A servo opens and closes a gripper through this crank. It swings one finger and drives a second crank that swings the other.

Origin on the servo's axis; with the jaws shut, the finger pivot lies straight ahead at y 31.
- Horn: four M2 threads on a 14.5 mm circle, pilot 7.95 mm.
- Finger pivot: a steel bush, 4.525 mm spigot 1.8 mm long, is pressed in and clamped by an M3 screw.
- Second crank: axis at x −27, teeth of module 1.5, 20°, as on an 18-tooth wheel, turning 1:1 the other way.
- A guide link runs parallel at x −8 in the same layer, from y 18.5 forward, with eyes of 7 mm diameter. Its rear pivot sits in a fixed hub of 9 mm diameter, which ends only 0.025 mm below this layer.

Travel is from 0.5° past shut to 80° open. The servo stalls at 0.59 N m, half of it passing through the teeth. Up to 2.5 N hangs on the finger, 39 mm beyond its pivot. 3,000 a year.

Gear, lever and horn mount fit in one flat plate, 2 mm thick. It has no bends, so it can be the harder 6061-T6. The blank is laser cut, horn bore and finger eye are reamed, and the teeth are milled for an even 0.15 mm backlash.

Only part of a wheel is needed. Eighty degrees of travel uses four teeth, and seven are cut, so a full mesh remains at both ends. At stall a tooth carries 0.295 N m / 13.5 mm = 22 N, about 24 MPa at its root.

The 8 mm bore on the horn's pilot centres the gear, and four 2.2 mm holes take the screws.

The arm tapers towards the eye. Its inner edge is cut back to x −3, because the guide link's eye reaches x −4.5 when the jaws are shut, and the hub under it x −3.5. Even if the crank alone carried the hanging load, its weakest place, the eye, would see only about 37 MPa: 2.5 N × 39 mm over 4 × 2² / 6 mm³.

CAD program (CadQuery, mm):

```python
"""Drive crank."""

from math import acos, cos, degrees, pi, radians, sin, tan
import cadquery as cq

SHEET = 2
CLOSE = {2: 2.2, 3: 3.2}  # ISO 273 fine, where the screws locate a link
HORN_PCD = 14.5
HORN_HOLES = [(HORN_PCD / 2 * x, HORN_PCD / 2 * y) for x, y in ((1, 0), (0, 1), (-1, 0), (0, -1))]
CENTRE_HOLE = 8
MODULE, TEETH, BACKLASH, PRESSURE_ANGLE = 1.5, 18, 0.15, 20
CRANK_X = MODULE * TEETH / 2
CRANK_L, CRANK_R, EYE_R = 31, 13, 4.25
CRANK_EDGE = -3  # the arm's inner edge clears the guide link and its hub when the jaws are shut
EYE_HOLE = 4.5


def polar(r, angle):
    return (r * cos(radians(angle)), r * sin(radians(angle)))


def flank_angle(r):
    """Half the angle that an involute tooth fills at radius r."""
    involute = lambda a: tan(a) - a
    base = CRANK_X * cos(radians(PRESSURE_ANGLE))
    half = pi / 2 / TEETH - BACKLASH / 4 / CRANK_X
    return degrees(half + involute(radians(PRESSURE_ANGLE)) - involute(acos(base / max(r, base))))


def tooth_gap():
    """One gap between two teeth, on +x, with a round root."""
    radii = (CRANK_X * cos(radians(PRESSURE_ANGLE)), CRANK_X + MODULE / 3, CRANK_X + MODULE)
    inner, middle, outer = [cq.Vector(*polar(r, 180 / TEETH - flank_angle(r))) for r in radii]
    flank = cq.Edge.makeThreePointArc(inner, middle, outer)
    mouth = outer + flank.tangentAt(1) * 1.5
    foot = inner - flank.tangentAt(0) * 0.25
    return (
        cq.Workplane("XY")
        .moveTo(mouth.x, mouth.y)
        .lineTo(outer.x, outer.y)
        .threePointArc((middle.x, middle.y), (inner.x, inner.y))
        .lineTo(foot.x, foot.y)
        .tangentArcPoint((foot.x, -foot.y), relative=False)
        .lineTo(inner.x, -inner.y)
        .threePointArc((middle.x, -middle.y), (outer.x, -outer.y))
        .lineTo(mouth.x, -mouth.y)
        .close()
        .extrude(SHEET)
    )


def gap_angles(phase):
    """Where the gaps of a crank lie; the two cranks differ by half a tooth."""
    return [140 + phase + i * 360 / TEETH for i in range(8)]


def crank_blank(phase):
    """Disc, sector and arm; the arm points along +y and the sector faces -x."""
    first, *_, last = gap_angles(phase)
    tip_r = CRANK_X + MODULE
    sector = (
        cq.Workplane("XY")
        .lineTo(*polar(tip_r, first))
        .threePointArc(polar(tip_r, (first + last) / 2), polar(tip_r, last))
        .close()
        .extrude(SHEET)
    )
    arm = (
        cq.Workplane("XY")
        .polyline([(CRANK_EDGE, 0), (7, 0), (EYE_R, CRANK_L), (CRANK_EDGE, CRANK_L)])
        .close()
        .extrude(SHEET)
    )
    eye = cq.Workplane("XY").center(0, CRANK_L).circle(EYE_R).extrude(SHEET)
    return (
        cq.Workplane("XY")
        .circle(CRANK_R)
        .extrude(SHEET)
        .union(sector)
        .union(arm)
        .union(eye)
        .pushPoints([(0, CRANK_L)])
        .circle(EYE_HOLE / 2)
        .cutThruAll()
    )


DRIVE_PHASE = 0

crank = crank_blank(DRIVE_PHASE)
gap = tooth_gap()
for angle in gap_angles(DRIVE_PHASE):
    crank = crank.cut(gap.rotate((0, 0, 0), (0, 0, 1), angle))

result = (
    crank
    .pushPoints(HORN_HOLES)
    .circle(CLOSE[2] / 2)
    .cutThruAll()
    .pushPoints([(0, 0)])
    .circle(CENTRE_HOLE / 2)
    .cutThruAll()
)
```
